Each leg of a portable gantry crane stands on a beam carried by two swivel castors. From its centre, the castors sit at 737.5 mm each way, under 10 mm pads as wide as the beam that reach 82.5 mm either side of the castor's centre. Four M12 bolts per castor, 125 mm apart along the beam and 62 mm across, screw up into pad and beam. The upright's foot is 100 mm wide and fits between plates welded to the beam's sides. It brings 24.9 kN down at the centre, while the wheels' floor contacts may stand 1,575 mm apart. The beam may be up to 1.9 m long; 600 a year, indoors.

The foot's width sets the section: a 100 mm square tube puts the side plates flush against the foot. With a 6 mm wall it has 62,300 mm³, so 24.9 kN × 1.575 m / 4 gives 158 MPa. That is under half of S355's yield.

The tube is stock, sawn to 1,680 mm, which leaves 20 mm beyond each pad for a weld across its end. Its outer corners have a 12 mm radius, so the floor is flat for 76 mm. The threads reach 37 mm from the centreline and just stay on that flat.

Six millimetres of thread would be short for M12. The holes are therefore drilled and tapped through pad and floor together, after welding, which gives 16 mm and keeps the two threads in line.

The part in OpenSCAD (millimetres):

```openscad
// Base.

$fn = 96;

TREAD = 1475;  // between the castors of one base
BASE = 100;
BASE_R = 12;
BASE_L = 1680;
TUBE_WALL = 6;
CASTOR_PITCH_X = 62;
CASTOR_PITCH_Y = 125;
FRAME_M = 12;
SIDES = [-1, 1];
CASTOR_HOLES = [for (i = SIDES, j = SIDES) [i * CASTOR_PITCH_X / 2, j * CASTOR_PITCH_Y / 2]];
BASE_HOLES = [for (end = SIDES, p = CASTOR_HOLES) [p.x, end * TREAD / 2 + p.y]];
eps = 0.1;

module rounded_square(size, r) {
    offset(r = r)
        square(size - 2 * r, center = true);
}

module base() {
    difference() {
        rotate([90, 0, 0])
            linear_extrude(BASE_L, center = true)
                difference() {
                    rounded_square(BASE, BASE_R);
                    rounded_square(BASE - 2 * TUBE_WALL, BASE_R - TUBE_WALL);
                }

        // tapped together with the castor pads
        for (p = BASE_HOLES)
            translate([p.x, p.y, -BASE / 2 - eps])
                cylinder(d = FRAME_M, h = TUBE_WALL + 2 * eps);
    }
}

base();
```
